- Job: lies inside a hollow mannequin arm, under the heads of the screws that hold the arm to the shoulder.
- Seat: a flat pad of glass-fibre polyester, 8 mm thick. The middle of the screw pattern is the datum.
- Screws: four M5 cap screws on a 20 mm square, heads 8.5 mm across, each tightened to about 2 kN. They pass through the pad into tapped holes in the steel shoulder behind it.
- Way in: a round window, 42 mm across, in the arm's outer wall, in line with the pattern.
- The arm and hand weigh about 0.7 kg and never move.
- Dry, out of sight under a sleeve.
- Four a year.

Polyester laminate creeps and cracks under small, hard contacts. A bare M5 head presses on about 33 mm², which at 2 kN is 61 MPa. One common plate spreads all four screws over some 1,160 mm², and the mean pressure falls to 7 MPa.

The window sets the outline: a 40 mm disc passes through it flat, with 1 mm to spare all round, and needs no turning inside the arm. It still reaches past the outer edges of the screw heads, which lie 18.4 mm from the middle.

S235 sheet of 3.04 mm is stiff enough to carry the force out between the screws. Disc and holes are cut by laser in one pass. The four holes are 5.5 mm, which leaves 0.25 mm round each screw. The threads in the shoulder place the screws, so the holes drilled by hand in the arm must keep to the same pattern; the plate can serve to mark them out. Both faces are alike, so it cannot go in the wrong way round. Paint keeps it from rusting.

The part in build123d (millimetres):

```python
"""Backing plate. It spreads the load of a shoulder's four screws over the arm's wall."""

from build123d import *

SHOULDER_Y = -8
SHOULDER_ZS = (1092, 1112)
SHOULDER_SCREWS, SHOULDER_Z = [(SHOULDER_Y + y, z) for z in SHOULDER_ZS for y in (-10, 10)], sum(SHOULDER_ZS) / 2
BACKING_D = 40
BACKING_T = 3.04
CLEAR = {1.6: 1.8, 2: 2.4, 2.5: 2.9, 3: 3.4, 4: 4.5, 5: 5.5, 8: 9}

with BuildPart() as plate:
    with BuildSketch():
        Circle(BACKING_D / 2)
        with Locations(*((y - SHOULDER_Y, z - SHOULDER_Z) for y, z in SHOULDER_SCREWS)):
            Circle(CLEAR[5] / 2, mode=Mode.SUBTRACT)
    extrude(amount=BACKING_T)

result = plate.part
```
